This arm piece hangs under the left shoulder, houses the pitch servo and carries the fin. Datum: the pitch axis in the piece's middle plane; y aft, z up.

- **Shoulder stem:** 25 × 22 mm, underside at z = 11.15, centred 1 mm inboard at y = 57.5 and turned 7° to this piece. It has four M4 threads at 17 × 14 mm and a 14 mm cable bore.
- **Servo:** 36 mm wide, from 17.5 inboard to 18.5 outboard. Head y = -13.5 to 42.5, z = ±13.5; tail to y = 123, z = -23 to 1.5, with its top edges bevelled by 4 mm from y = 58.5 aft. M4 threads in both sides; output outboard.
- **Cables:** the servo's 3.5 mm lead and the lamp's 4 mm cable come down the stem's bore. The lamp's leaves outboard at y = 58.5, z = -1, through a groove across the servo's top.
- **Fin:** pitches ±30°, must stop at 35°. Its inboard cheek runs 23.5 mm from the middle, open over ±55° about aft, and turns on an 8 mm pin in a 10 × 5 mm bush. Its outboard drive cheek, 19.5 mm in radius, is screwed to the servo's 24 mm horn 21.5 mm from the middle. It stands on the fin's root bar, whose top is at z = -26 and whose aft end is at y = 4.
- **Beam:** overhead from 1 mm behind the stem, its underside level with the stem's. The arm swings 45° down beneath it, about a level axis 29.5 mm above that underside and 35 mm inboard of the stem's middle. The axis is turned 7° to this piece, as the stem is, and runs outboard toward the tail.

The fin pushes up to 119 N, 190 mm ahead of the axis and 50 mm outboard. Sea water; ten a year.

The servo nearly fills the space, so the link is a shell round it, 46 mm wide and open below for the servo to go in. Sintered PA12 makes the shell, its sockets and its slots in one piece.

The fin's push bends the shoulder joint with 119 × 0.247 = 29 N m. The stem sits in a socket, and four M4 screws with washers clamp 6.15 mm of nylon to it. The push also rolls the joint, since it acts outboard. Counting both, the most loaded screw pulls about 1 kN, 21 MPa under its washer.

The inboard wall is 5.5 mm thick and holds the bush in a reamed seat. Servo screws on that side are sunk, because the fin's cheek passes 0.5 mm away. A lug of ±20° stands in the cheek's opening and stops the fin at 35°.

The tail's inboard top edge is cut off at 45°. Square, it would strike the beam with the arm fully down. Slots in the wall let water cool the servo.

CAD program (CadQuery, mm):

```python
"""Left link."""

from math import cos, radians, sin
import cadquery as cq

SIDES = (1, -1)  # right, left
CLEAR = {2: 2.4, 2.5: 2.9, 3: 3.4, 4: 4.5, 5: 5.5, 6: 6.6, 10: 10.2}


def polar(r, angle):
    return r * cos(radians(angle)), r * sin(radians(angle))


def corners(a, b):
    return [(i * a, j * b) for i in SIDES for j in SIDES]


FLAP_X = 192
BEAM_Y = 22
FLAP_Z = 73
BLOCK_T, BLOCK_Y = 22, BEAM_Y - 12
STEM_X, STEM_W, STEM_END = 35, 25, -29.5
STEM_SPOTS = corners(8.5, 7)
CABLE_BORE = 14
BAR_T = 6.35
FIN_T = 4
AXIS_ABOVE_FIN = 22
SWEEP = 7
PITCH_X, PITCH_Y, PITCH_Z = 235, -47, BAR_T + FIN_T + AXIS_ABOVE_FIN
LINK_W, LINK_R, LINK_PAD, LINK_TAIL, LINK_TAIL_TOP, LINK_CHAMFER, LINK_ROOF = 46, 16.5, 19, 130, 9.5, 11, 5
LINK_ROOF_END, LINK_WALL_END = -6.5, 17  # roof and outer wall end square where they are still 1.5 thick
LINK_BOTTOM, LINK_BELLY_Y = -23, (20, 32)  # the link deepens behind the sweep of the root bar
SERVO_W = 36
SERVO_HEAD_H = 27
SERVO_NECK = 42.5
SERVO_BACK = 123
SERVO_FOOT_X = -17.5
SERVO_PLAY = 0.2
SERVO_TOP = SERVO_FOOT_X + SERVO_W
SERVO_SPOTS, SERVO_SEAT_D, SERVO_SEAT_X = [(13.5, 9.5), (13.5, -9.5), (36, 8.5), (36, -17), (108, -7), (108, -17)], 8.2, 2.4 - LINK_W / 2
SERVO_OUTER_SPOTS = SERVO_SPOTS[2:]
LAMP_LEAD_AT = (58.5, -1)
LINK_SLOTS = [(y, z) for z, row in ((1, (48, 60)), (-8, range(36, 100, 12)), (-17, range(48, 100, 12))) for y in row]
HORN_D = 24
HORN_X = 21.5
DRIVE_ROOM_R = 22.5
CHEEK_T = 4
CHEEK_RELIEF_R = 12.5
BUSH_D = 10
STEM_Z = FLAP_Z + STEM_END - PITCH_Z
STEM = cq.Location((0, 0, 0), (0, 0, 1), -SWEEP) * cq.Location((FLAP_X + STEM_X - PITCH_X, BLOCK_Y - PITCH_Y, STEM_Z))


def front(y):
    """The plane across the robot at y, drawn in x and z; a negative extrusion runs towards +y."""
    return cq.Workplane("XZ", origin=(0, y, 0))


def side_view(x):
    return cq.Workplane("YZ", origin=(x, 0, 0))


def span(x, y, z):
    """A block between two values on each axis."""
    return (
        cq.Workplane()
        .box(abs(x[1] - x[0]), abs(y[1] - y[0]), abs(z[1] - z[0]), centered=False)
        .translate((min(x), min(y), min(z)))
    )


def drilled(spots, x, d, length):
    """Cutters for holes along x, from their mouths at x."""
    return side_view(x).pushPoints(spots).circle(d / 2).extrude(length)


STOP_LUG_ANGLE = 20


def make_right_link():
    half, bay, outer, low = LINK_W / 2, SERVO_HEAD_H / 2 + SERVO_PLAY, SERVO_TOP + SERVO_PLAY, LINK_BOTTOM - 1

    profile = (
        cq.Sketch()
        .polygon([(-LINK_R, -LINK_R), (LINK_BELLY_Y[0], -LINK_R), (LINK_BELLY_Y[1], LINK_BOTTOM), (LINK_TAIL, LINK_BOTTOM),
                  (LINK_TAIL, LINK_PAD), (43, LINK_PAD), (33, LINK_R), (-LINK_R, LINK_R), (-LINK_R, -LINK_R)])
        .vertices("<X")
        .fillet(LINK_R - 0.01)
    )
    across = (
        front(LINK_TAIL + 1)
        .polyline([(-half, low), (half, low), (half, LINK_PAD - 9), (half - 6, LINK_PAD + 1), (6 - half, LINK_PAD + 1), (-half, LINK_PAD - 9)])
        .close()
        .extrude(2 * (LINK_TAIL + 1))
        .edges("|Y")
        .fillet(2)
    )
    tail = (
        cq.Workplane()
        .box(2 * LINK_W, 2 * LINK_TAIL, LINK_TAIL_TOP - LINK_BOTTOM + 0.6)
        .edges("|X")
        .fillet(12)
        .translate((0, 0, (LINK_TAIL_TOP + LINK_BOTTOM) / 2))
        .union(cq.Workplane().box(2 * LINK_W, 2 * LINK_TAIL - 96, 4 * LINK_PAD))
    )
    link = side_view(-half).placeSketch(profile).extrude(LINK_W).intersect(across).intersect(tail)

    # the stem's socket, and room under the beam
    socket = span((-STEM_W / 2 - 0.2, STEM_W / 2 + 0.2), (-BLOCK_T / 2 - 0.2, BLOCK_T), (0, 20))
    beam_room = span((-LINK_W, LINK_W), (BLOCK_T / 2, LINK_TAIL), (LINK_TAIL_TOP - STEM_Z, 20))
    link = link.cut(socket.val().moved(STEM)).cut(beam_room.val().moved(STEM))
    link = link.cut(
        front(70)
        .polyline([(-half - 1, LINK_TAIL_TOP - LINK_CHAMFER - 1), (-half + LINK_CHAMFER + 11, LINK_TAIL_TOP + 11), (-half - 1, LINK_TAIL_TOP + 11)])
        .close()
        .extrude(-LINK_TAIL)
    )

    # the servo's bay is open from below, with room for the horn and the drive cheek
    link = link.cut(span((SERVO_FOOT_X, outer), (-LINK_R, SERVO_NECK + SERVO_PLAY), (low, bay)))
    link = link.cut(span((SERVO_FOOT_X, outer), (SERVO_NECK, 70), (low, LINK_ROOF)))
    link = link.cut(
        front(70)
        .polyline([(SERVO_FOOT_X, low), (outer, low), (outer, LINK_ROOF), (-11, LINK_ROOF), (SERVO_FOOT_X, -1.5)])
        .close()
        .extrude(70 - SERVO_BACK - 0.5)
    )
    link = link.cut(span((SERVO_TOP, half), (-LINK_R, HORN_D / 2 + 0.5), (low, bay)))
    link = link.cut(side_view(HORN_X - 0.5).circle(DRIVE_ROOM_R).extrude(half))
    link = link.cut(span((SERVO_FOOT_X, half), (-LINK_R, LINK_ROOF_END), (0, LINK_R)))
    link = link.cut(span((HORN_X - 0.5, half), (0, LINK_WALL_END), (low, 0)))

    stem_floor = cq.Workplane(cq.Plane(STEM))
    link = link.cut(stem_floor.pushPoints(STEM_SPOTS).circle(CLEAR[4] / 2).extrude(-8))
    link = link.cut(cq.Workplane(cq.Plane(STEM)).circle(CABLE_BORE / 2).extrude(-8))

    link = link.cut(drilled(SERVO_SPOTS, SERVO_SEAT_X, SERVO_SEAT_D, -half))
    link = link.cut(drilled(SERVO_SPOTS, SERVO_SEAT_X, CLEAR[4], SERVO_FOOT_X - SERVO_SEAT_X))
    link = link.cut(drilled([(0, 0)], -half, BUSH_D, half + SERVO_FOOT_X))
    link = link.cut(drilled(SERVO_OUTER_SPOTS, half, CLEAR[4], SERVO_TOP - half))

    inner_r, outer_r = CHEEK_RELIEF_R + 0.5, 25
    link = link.union(
        side_view(-half)
        .moveTo(*polar(inner_r, -STOP_LUG_ANGLE))
        .lineTo(*polar(outer_r, -STOP_LUG_ANGLE))
        .threePointArc((outer_r, 0), polar(outer_r, STOP_LUG_ANGLE))
        .lineTo(*polar(inner_r, STOP_LUG_ANGLE))
        .threePointArc((inner_r, 0), polar(inner_r, -STOP_LUG_ANGLE))
        .close()
        .extrude(-CHEEK_T - 0.5)
    )

    link = link.cut(side_view(half).pushPoints([LAMP_LEAD_AT]).slot2D(13, 6.5).extrude(SERVO_TOP - half))
    # these slots let the water at the servo
    link = link.cut(side_view(-half).pushPoints(LINK_SLOTS).slot2D(7, 3.5).extrude(half + SERVO_FOOT_X))
    return link


def make_left_link():
    return make_right_link().mirror("YZ")


result = make_left_link()
```
